Background: in a box terminal for heavy cable, a screw drives this part onto the bare strands.

Requirements, from the screw's axis:
- The box is 32 mm long, open at both ends, with a cavity 26 mm wide. At the cavity's bottom is a groove 33 mm wide and 5.4 mm high, which later holds a flat copper bar, 32 x 5 mm, for the cable to be pressed against.
- The part has to get into the closed box, then travel up and down the cavity without turning or sliding out lengthwise.
- The screw has a pin 8 mm in diameter, spread to 10.6 mm at its end. It must turn freely, draw the part back, and leave nothing proud on the cable's side.
- Force 14 kN, from 45 Nm on the screw, on copper conductors 13 to 23 mm across.
- Travel needed 25 mm in a cavity 30 mm high above that bar.
- Quantity 12,000 a year, indoor use.

The cavity is 30 mm high and the travel 25, so the plate can be 5 mm thick. Its outline is an H, 32 x 44 mm. Flat on the bottom, the full 32 mm width slides in through the groove. Once the waist is inside the box, the plate can rise: the waist is 25.4 mm wide in the 26 mm cavity, which stops it turning, and the ears at both ends run on the box's end faces with 0.4 mm of play.

The screw's 14 kN lands in the middle while the cable pushes back along the whole length, so the plate bends hard. On each half the cable's 7 kN is centred 11 mm from the middle, and the push of the screw's shoulder, 13.6 mm across, about 3.5 mm: 7,000 N x 7.5 mm = 52,500 Nmm. Through the countersunk hole the section modulus is only 66 mm³, so I estimate 800 MPa, still to be tested. That calls for C45, hardened to 42 HRC after blanking, which yields at about 1,100 MPa.

A hole of 8.3 mm takes the pin. Its countersink, 11.3 mm across on the cable's side, swallows the spread end, so the strands meet a flat face. Zinc flake protects it.

The part in build123d (millimetres):

```python
"""Pressure pad. Goes in through the groove of the box; its ears then run on the box's ends."""

from build123d import *

TRACK_W = 32
BOX_L = 32
MOUTH = 26
JAW_EAR = 6
JAW_T = 5
JAW_HOLE = 8.3
JAW_SINK = 11.3

with BuildPart() as pad:
    with BuildSketch():
        RectangleRounded(TRACK_W, BOX_L + 2 * JAW_EAR, 2)
        with GridLocations(MOUTH + 9.4, 0, 2, 1):
            RectangleRounded(10, BOX_L + 0.8, 0.8, mode=Mode.SUBTRACT)
    extrude(amount=JAW_T)
    with Locations(Rot(180, 0, 0)):
        CounterSinkHole(JAW_HOLE / 2, JAW_SINK / 2, counter_sink_angle=90)

result = pad.part
```
